A small brushed motor needs its first gear. It has to drive a 50-tooth nylon gear at 5:1: module 0.5, 20° pressure angle, profile shift −0.3, centres 15.05 mm apart.

Take the end of the motor's shaft as zero and measure toward the motor. The shaft is 2.0 mm in diameter. A straight knurl, 2.1 mm over its 12 tips and 1.9 mm at its roots, runs from 0.75 to 4.25 mm. The nylon gear's 1.5 mm face lies between 2.4 and 3.9 mm and floats 0.3 mm. The motor's front boss begins at 7.9 mm.

Speed is 3,600 rpm at most, and stall torque 3.5 mN m. The gear must never slip on the shaft and must run quietly without oil. Quantity: 6,000 a year.

Five to one against 50 teeth means 10 teeth. That few would be badly undercut, so they take a profile shift of +0.3. It cancels the mate's −0.3 and keeps the sum of the pitch radii at 15.0 mm, leaving 0.05 mm for moulded gears that run slightly out of round.

Acetal runs dry against nylon and moulds accurately. Tooth load at stall is 3.5 / 2.5 = 1.4 N, about 7 MPa over the 1.5 mm face, so strength is no issue. Grip on the shaft matters more.

The bore is 1.98 mm, 1 % tight on the plain shaft. The knurl's tips bite in, and its valleys take the plastic they push aside. About 1 mm of wall remains between bore and tooth roots.

A length of 5 mm covers the whole knurl and the gear's float, and stays clear of the motor's boss. A 0.3 mm chamfer at one end starts the press fit.

The part in CadQuery (millimetres):

```python
"""Pinion. Its chamfered end lies on z = 0 and faces the motor; z = 5 is flush with the shaft's end, the brief's zero."""

import math
import cadquery as cq

LEAD_IN = 0.3
MODULE = 0.5
PRESSURE_ANGLE = 20
SMALL_TEETH = 10
SHIFT = 0.3  # + on the small wheels, - on the large ones
THINNING = 0.03  # of each tooth
PINION_L = 5
PINION_BORE = 1.98  # 1 % tight on the plain shaft; the knurl's tips bite, and its valleys take what they push aside


def polar(radius, radians):
    return radius * math.cos(radians), radius * math.sin(radians)


def gear_outline(teeth, shift, tight=0):
    """Involute teeth with round roots; one tooth points along +x. tight: so much smaller all round."""
    alpha = math.radians(PRESSURE_ANGLE)
    pitch_r = MODULE * teeth / 2
    base_r = pitch_r * math.cos(alpha)
    tip_r = pitch_r + MODULE * (1 + shift) - tight
    root_r = pitch_r - MODULE * (1.25 - shift) - tight
    foot_r = root_r + 0.3 * MODULE
    start_r = max(base_r, foot_r)
    mid_r = (start_r + tip_r) / 2
    thickness = MODULE * (math.pi / 2 + 2 * shift * math.tan(alpha)) - THINNING - 2 * tight

    def half(radius):
        pressure = math.acos(min(base_r / radius, 1))
        return thickness / (2 * pitch_r) + math.tan(alpha) - alpha - math.tan(pressure) + pressure

    step = 2 * math.pi / teeth
    outline = cq.Workplane("XY").moveTo(*polar(foot_r, -half(foot_r)))
    for k in range(teeth):
        a = k * step
        if start_r > foot_r:
            outline = outline.lineTo(*polar(start_r, a - half(start_r)))
        outline = (
            outline
            .threePointArc(polar(mid_r, a - half(mid_r)), polar(tip_r, a - half(tip_r)))
            .threePointArc(polar(tip_r, a), polar(tip_r, a + half(tip_r)))
            .threePointArc(polar(mid_r, a + half(mid_r)), polar(start_r, a + half(start_r)))
        )
        if start_r > foot_r:
            outline = outline.lineTo(*polar(foot_r, a + half(foot_r)))
        outline = outline.threePointArc(polar(root_r, a + step / 2), polar(foot_r, a + step - half(foot_r)))
    return outline.close()


pinion = (
    gear_outline(SMALL_TEETH, SHIFT)
    .extrude(PINION_L)
    .faces(">Z").workplane(origin=(0, 0, 0))
    .hole(PINION_BORE)
)

# The bore's mouth, where the shaft comes in
result = (
    pinion.faces("<Z")
    .edges(cq.selectors.NearestToPointSelector((0, 0, 0)))
    .chamfer(LEAD_IN)
)
```
